This part drives or returns a 50 mm wide AT10 timing belt that must run at 1 m/s when the shaft turns at 300 rpm. The shaft's seat is 26.03 mm in diameter and has a key 8 mm wide and 28 mm long with round ends, standing 3 mm proud. Loose flanges of 68 mm diameter lie against both ends and guide the belt's edges; they must sit 51 mm apart and touch no teeth. The housing's bore is 72 mm. The peak torque is 66 N m, reversing, and the drive must have no play. It runs in fine wood dust. We need 300 a year.

One metre a second at five turns a second is 200 mm a turn, so AT10 needs 20 teeth; the tip diameter is 61.84 mm.

The body is turned and bored from 7075 bar, the tooth gaps are milled and the keyway is broached. The bore is 26.00 mm, a press fit on the shaft, so the key has no play to work in when the torque reverses.

At 13 mm radius, 66 N m is 5,100 N. The key's straight 20 mm, bearing 3 mm deep, presses on the hub with 85 MPa. The keyway is 3.3 mm deep, which clears the key's top.

A 55 mm step, 0.8 mm high, stands at each end. The flanges seat on these steps, 51 mm apart, clear of the teeth.

The model, in CadQuery:

```python
"""Pulley."""

import math
import cadquery as cq

TEETH = 20
BELT_W = 50
TOOTH_D = 2.7
TOOTH_TIP = 5.4
TOOTH_FLANK = 25
PULLEY_STEP_D, PULLEY_STEP = 55, 0.8  # the flanges lie on these steps, clear of the teeth
PULLEY_ROOT = 2.55
PULLEY_D = 61.84
PULLEY_L = BELT_W + 1
HUB_D = 26
KEY_W = 8
KEYWAY = 3.3


def turned(points):
    """A solid of revolution about z through (diameter, z)."""
    return (
        cq.Workplane("XZ")
        .polyline([(d / 2, z) for d, z in points])
        .close()
        .revolve(360, (0, 0, 0), (0, 1, 0))
    )


def tooth_gap(root):
    """The gap for one AT10 tooth, open toward +x, with the tips of the teeth on x = 0."""
    flare = (TOOTH_D + 1) * math.tan(math.radians(TOOTH_FLANK))
    points = [
        (1, TOOTH_TIP / 2 + flare),
        (-TOOTH_D, TOOTH_TIP / 2),
        (-TOOTH_D, -TOOTH_TIP / 2),
        (1, -TOOTH_TIP / 2 - flare),
    ]
    return cq.Sketch().polygon(points + points[:1]).vertices("<X").fillet(root)


bore, lead, end = HUB_D, 0.5, PULLEY_L / 2
half = [
    (bore, end - lead),
    (bore + 2 * lead, end),
    (PULLEY_STEP_D, end),
    (PULLEY_STEP_D, end - PULLEY_STEP),
    (PULLEY_D, end - PULLEY_STEP),
]
blank = turned(half + [(d, -z) for d, z in half[::-1]])

gap = (
    cq.Workplane("XY", origin=(0, 0, -end))
    .placeSketch(tooth_gap(PULLEY_ROOT))
    .extrude(PULLEY_L)
    .val()
)
gaps = (
    cq.Workplane("XY")
    .polarArray(PULLEY_D / 2, 0, 360, TEETH)
    .eachpoint(lambda loc: gap.moved(loc), True)
)

keyway = cq.Workplane("XY").box(
    HUB_D / 2 + KEYWAY, KEY_W, PULLEY_L, centered=(False, True, True)
)

result = blank.cut(gaps).cut(keyway)
```
